- Job: the sides and top of one wall panel of a dog playpen. Datum: midway between the legs, at their lower ends.
- A bottom rail 757 mm long and 15 mm deep butts between the legs, 2 to 22 mm up.
- The legs' outer faces are 787 mm apart. Rod sleeves 35 mm long sit on them, centred 95.5 and 545.5 mm up on the left, 138.5 and 588.5 mm on the right.
- Feet press into the legs: 15 mm square pads, with plugs 13 mm long and 13.8 mm over soft ribs.
- Mesh wires lie on the front face. Four, 767 mm long, are 28 to 623 mm up; one, 719 mm long, is 776 mm up and must also land on the frame.
- Nothing may stand above 797 mm.
- Load: 150 N outward at the middle of the top.
- The bender has one radius, at least three section depths.
- Outdoors, in rain. 210,000 a year.

One length of 15 × 15 × 1 mm S235 tube, bent twice on the CNC draw bender, makes both legs and the top without corner welds. The 13 mm bore grips the feet's 13.8 mm ribs, and the 15 mm legs leave exactly the rail's 757 mm between them.

The bends are 60 mm on the centre line, four times the tube's depth. They leave 652 mm of straight tube along the top and about 730 mm in each leg for the clamp. The top stands 797 mm above the leg ends, so the highest mesh wire passes 6 mm below the top tube, measured to its axis, and its ends land on the bends.

With the top taken as simply supported, the push gives 150 × 772 / 4 / 233 = 124 MPa against 235 MPa. The frame weighs just under 1 kg. Powder coat, 80 µm thick, goes on after the panel's last weld.

CAD program (FreeCAD, mm):

```python
"""Wall frame."""

import FreeCAD as App
import Part
from FreeCAD import Vector
import math

WIDTH, HEIGHT = 787, 800
TUBE, TUBE_WALL, TUBE_R = 15, 1, 1.5  # wall thickness
BEND_R = 60
PAD_H = 3


def frame_path(width, foot_z, short=0):
    """Centre line of an inverted U, whose +x leg may end short."""
    x, z = (width - TUBE) / 2, HEIGHT - foot_z - TUBE / 2
    mid = BEND_R * (1 - math.sqrt(0.5))
    left_low, left_top = Vector(-x, 0, z - BEND_R), Vector(-x + BEND_R, 0, z)
    right_top, right_low = Vector(x - BEND_R, 0, z), Vector(x, 0, z - BEND_R)
    curves = [
        Part.LineSegment(Vector(-x, 0, 0), left_low),
        Part.Arc(left_low, Vector(-x + mid, 0, z - mid), left_top),
        Part.LineSegment(left_top, right_top),
        Part.Arc(right_top, Vector(x - mid, 0, z - mid), right_low),
        Part.LineSegment(right_low, Vector(x, 0, short)),
    ]
    return Part.Wire([c.toShape() for c in curves])


def rounded_rect(width, depth, radius):
    w, d = width - 2 * radius, depth - 2 * radius
    core = Part.makePlane(w, d, Vector(-w / 2, -d / 2, 0))
    return core.makeOffset2D(radius).Wires[0]


def tube_section(depth):
    bore = rounded_rect(
        TUBE - 2 * TUBE_WALL, depth - 2 * TUBE_WALL, TUBE_R - TUBE_WALL
    )
    return rounded_rect(TUBE, depth, TUBE_R), bore


def u_frame(width, foot_z):
    path = frame_path(width, foot_z)
    start = Vector(-(width - TUBE) / 2, 0, 0)
    outer, bore = [
        path.makePipeShell([wire.translated(start)], True, False, 1)
        for wire in tube_section(TUBE)
    ]
    return outer.cut(bore).removeSplitter()


result = u_frame(WIDTH, PAD_H)
Part.show(result)
```
